Along each long side of a carrier, something must support the deck's edge and take its screws.

- Datum: the inner face of the 1.5 mm steel side skin, at mid-length, level with the deck's underside.
- The deck is 5 mm aluminium. Its edge lies 3 mm in from the skin.
- Two countersunk M4 x 10 screws come down through it, 174 mm fore and aft of the middle and 13.5 in from the skin.
- The skin is straight for 340 mm each way. Then the corners begin, where other supports take over.
- A wheel cover lies 8.5 mm below the deck's underside.
- Cartons dropped near the edge press with up to 250 N on any 100 mm of length.
- The shell is painted as a whole. 600 of these parts are needed a year.

With only 8.5 mm between deck and wheel cover, an angle with a leg pointing down won't fit, so I use a flat strip on edge contact with the skin. It is laser-cut from S235, which welds to the skin and holds a thread.

It is 680 mm long, the whole straight part of the side, and 23 wide. The deck starts 3 mm in, so it rests on 20 mm, and the screws sit near the middle of that.

The thread sets the thickness. 4 mm gives an M4 screw between five and six turns, without separate nuts that could get lost under the deck. Strength follows easily: 250 N about 13 mm from the skin bends a 100 mm length with 3,250/267 = 12 MPa. Below, 4.5 mm stay free over the wheel cover. The M4 holes are drilled and tapped after welding, so that heat can't shift them against the deck.

The part in OpenSCAD (millimetres):

```openscad
// Side ledge. Its edge at y = 0 lies on the side skin (the skirt); z = 0 is its underside, 4 below the deck's.

$fn = 96;

SIDES = [-1, 1];  // toward either end of the ledge
LENGTH = 800;
CORNER_R = 60;
SKIN = 1.5;
END = LENGTH / 2;
CORNER_X = END - CORNER_R;
DECK_SCREW_INSET = 15;
SIDE_SCREW_X = 174;
// the deck lies on ledges inside the skirt, stitch welded from below
LEDGE_W = 23;
LEDGE_T = 4;

linear_extrude(LEDGE_T)
    difference() {
        translate([-CORNER_X, 0])
            square([2 * CORNER_X, LEDGE_W]);
        for (s = SIDES)
            translate([s * SIDE_SCREW_X, DECK_SCREW_INSET - SKIN])
                circle(d = 4);  // M4
    }
```
